We need the moving stem of a trigger-operated air valve. Datum is the valve port's face; "deep" means inward from it.

It runs in a brass gland: a 3.6 mm guide hole from 3.5 to 1.4 mm outside the face, a 5 mm bore to 11 mm deep, a 5.5 mm throat to 23.8, then a 45 degree seat that opens to 6.9 mm at the gland's end, 24.5 deep. Air leaves the throat by cross holes 14.5 deep. Behind the gland the body's bore is 9 mm, with its floor 39 deep. A spring, 7.4 mm outside and 5.8 inside, stands on that floor and is 12.5 mm long when shut.

Outside, the trigger's flat plate crosses the stem's axis 16.9 mm from the face when shut. It tilts from 13 degrees to about 1 degree off square as it pushes the stem 3 mm inward. Pressure and spring push back with up to 47 N at 10 bar. The air may be damp. The stem must seal at the seat and toward the trigger. 20,000 a year.

Damp air and sliding seals call for stainless steel; 303 turns well. The slim waist is cut last, so that the full bar backs the other cuts.

The trigger's plate tilts as it pushes, so the 3.5 mm rod ends in a ball. A 4.92 mm land guides it in the 5 mm bore and carries a 3.2 x 1 O-ring, which stays in that bore over the whole stroke.

The 7.5 mm poppet disc is wider than the seat, so it stops on the gland's end. In front of it a 3 x 1.5 ring lies in a groove 1.8 mm wide. A 5 mm collar holds it there: it stands 0.95 mm above the groove's root, more than half the cord, against air that would pull the ring off. The collar fits the throat, and is clear of the gland at full stroke.

The tail centres the spring and ends 36 mm deep, so the bore's floor stops it after 3 mm. At the 3.1 mm groove root, 47 N gives about 6 MPa.

The model, in CadQuery:

```python
"""Valve stem."""

from math import cos, radians, sin
import cadquery as cq

RAKE = 25
GRIP = cq.Location((-77, 0, -22), (0, 1, 0), RAKE)  # x along the valve from its mouth, z up the grip
VALVE = GRIP * cq.Location((0, 0, 0), (0, 1, 0), 90)
PIVOT_X = -63
PIVOT_Z = -13.5
VALVE_FLOOR = 39
ROD_D = 3.5
GLAND_L = 24.5
GLAND_BORE = 5
STEM_RING_Z = -3.5
RING_GROOVE = 1.4
STROKE = 3
POPPET_D = 7.5
POPPET_L = 2
LAND_L = 7
POPPET_ROOT, POPPET_GROOVE, POPPET_COLLAR, POPPET_COLLAR_L = 3.1, 1.8, 5, 0.5  # the collar stands above the middle of the ring's cord, so that the air can't blow it off
TRIGGER_T = 1.2
TRIGGER_LEAN = 12
WEB_X = 5.7
TRIGGER = cq.Location((PIVOT_X, 0, PIVOT_Z), (0, 1, 0), TRIGGER_LEAN)
PIVOT_ON_VALVE = cq.Vector((VALVE.inverse * TRIGGER).toTuple()[0])


def stem_tip(pull):
    """Where the valve stem's ball end lies when the trigger is pulled by this angle."""
    slant = radians(RAKE - TRIGGER_LEAN - pull)
    return PIVOT_ON_VALVE.z + (WEB_X - TRIGGER_T - ROD_D / 2 - PIVOT_ON_VALVE.x * sin(slant)) / cos(slant)


STEM_TIP = stem_tip(0)


def ring_groove(outside, root, z, width=RING_GROOVE):
    return [(outside, z - width / 2), (root, z - width / 2), (root, z + width / 2), (outside, z + width / 2)]


LAND_R = GLAND_BORE / 2 - 0.04
TAIL_Z = STROKE - VALVE_FLOOR
POPPET_COLLAR_Z, WAIST_Z = POPPET_GROOVE - GLAND_L, POPPET_GROOVE + POPPET_COLLAR_L - GLAND_L
VALVE_STEM = [(0, TAIL_Z), (2.1, TAIL_Z), (2.5, TAIL_Z + 0.4), (2.5, -GLAND_L - POPPET_L), (POPPET_D / 2, -GLAND_L - POPPET_L), (POPPET_D / 2, -GLAND_L),
              (POPPET_ROOT / 2, -GLAND_L), (POPPET_ROOT / 2, POPPET_COLLAR_Z), (POPPET_COLLAR / 2, POPPET_COLLAR_Z), (POPPET_COLLAR / 2, WAIST_Z),
              (ROD_D / 2, WAIST_Z), (ROD_D / 2, -LAND_L), (LAND_R, -LAND_L),
              *ring_groove(LAND_R, LAND_R - 0.78, STEM_RING_Z), (LAND_R, -0.5), (LAND_R - 0.3, 0), (ROD_D / 2, 0), (ROD_D / 2, STEM_TIP)]

result = (
    cq.Workplane("XZ")
    .polyline(VALVE_STEM)
    .threePointArc(
        (ROD_D / 2 * cos(radians(45)), STEM_TIP + ROD_D / 2 * sin(radians(45))),
        (0, STEM_TIP + ROD_D / 2),
    )
    .close()
    .revolve(360, (0, 0, 0), (0, 1, 0))
)
```
